- Closes the battery opening in the top plate of a robot's sealed bay. It comes off by hand at every battery change.
- Datum: middle of the opening.
- Opening: 148 x 86 mm, with both front corners cut at 45 degrees by about 18.
- Four M3 standoffs at 96 (lengthwise) x 106 stop the lid 2.1 above the plate. Their thumb screws have heads 14 wide and 2.2 high.
- Underneath lie a foam seal, which needs a land 6 wide all round the opening and is squeezed by 0.9, and a battery pad. Together they push up with about 100 N.
- A cover leaves 4.1 above the lid's underside at its lowest place, over the screws.
- Grit and drips; 300 a year.

This lid must stay flat, or the seal opens between the screws. Taken as a strip 160 mm wide that spans the 106 mm between screw rows, 1.52 mm steel bows by about 0.16 mm under 100 N, a small part of the 0.9 mm squeeze. Aluminium of that gauge would bow three times as far, and thicker sheet would eat into the 4.1 mm under the cover. Lid and screw heads together take 3.7.

The outline follows the opening, 6 mm beyond its edge all round: 160 x 98 mm with the same cut corners. Two strips 14 mm wide and 118 long cross it and carry the four 3.4 mm holes outside the seal. Their width matches the screws' heads.

It is one flat laser-cut piece without bends. It is tumbled, since hands hold it at each battery change, and zinc plated against rust.

The model, in build123d:

```python
"""Battery lid."""

from build123d import *

SIDES = (1, -1)  # left, right
UP = (Align.CENTER, Align.CENTER, Align.MIN)
CLEAR = {2: 2.4, 2.5: 2.9, 3: 3.4, 4: 4.5, 5: 5.5, 6: 6.6}  # ISO 273
BATTERY_SIZE = (142, 80, 70)
PACK_KEY = 16
HATCH_PLAY = 3
HATCH_LAP = 6
HATCH_T = 1.52
THUMB_HOLES = (96, 106)
THUMB_HEAD = (14, 2.2)


def mirrored(points):
    """A closed outline from its left half."""
    return [*points, *((x, -y) for x, y in reversed(points))]


def outline(points, radii=0):
    """A flat face through these corners; radii rounds all of them, or each by its own."""
    radii = radii if isinstance(radii, list) else [radii] * len(points)
    turn = sum(a[0] * b[1] - b[0] * a[1] for a, b in zip(points, [*points[1:], points[0]]))
    with BuildSketch() as sketch:
        Polygon(*(points if turn > 0 else points[::-1]), align=None)
        for point, radius in zip(points, radii):
            if radius:
                fillet(sketch.vertices().sort_by_distance((*point, 0))[0], radius)
    return sketch.sketch


def rod(d, low, high, mode=Mode.ADD, at=((0, 0),)):
    """Upright cylinders between two heights."""
    with Locations(*((x, y, min(low, high)) for x, y in at)):
        Cylinder(d / 2, abs(high - low), align=UP, mode=mode)


def bore(d, low, high, at=((0, 0),)):
    rod(d, low, high, Mode.SUBTRACT, at)


def grid(dx, dy, at=(0, 0)):
    return [(at[0] + i * dx / 2, at[1] + j * dy / 2) for i in SIDES for j in SIDES]


def beside(path, distance):
    """The corners of a path that runs this far to the right of the given one."""
    ways = [(Vector(b) - Vector(a)).normalized() for a, b in zip(path, path[1:])]
    rights = [Vector(w.Y, -w.X) for w in (ways[0], *ways, ways[-1])]
    shifts = [(a + b) / (1 + a.dot(b)) * distance for a, b in zip(rights, rights[1:])]
    return [(x + shift.X, y + shift.Y) for (x, y), shift in zip(path, shifts)]


def pack_plan(margin=0):
    """The battery's outline, this much larger all round."""
    x, y = BATTERY_SIZE[0] / 2, BATTERY_SIZE[1] / 2
    corners = mirrored([(-x, y), (x - PACK_KEY, y), (x, y - PACK_KEY)])
    return outline(beside([corners[-1], *corners, corners[0]], -margin)[1:-1], 4 + margin)


with BuildPart() as lid:
    with BuildSketch():
        add(pack_plan(HATCH_PLAY + HATCH_LAP))
        with GridLocations(THUMB_HOLES[0], 1, 2, 1):
            RectangleRounded(THUMB_HEAD[0], THUMB_HOLES[1] + 12, 5)
    extrude(amount=HATCH_T)
    bore(CLEAR[3], 0, HATCH_T, grid(*THUMB_HOLES))

result = lid.part
```
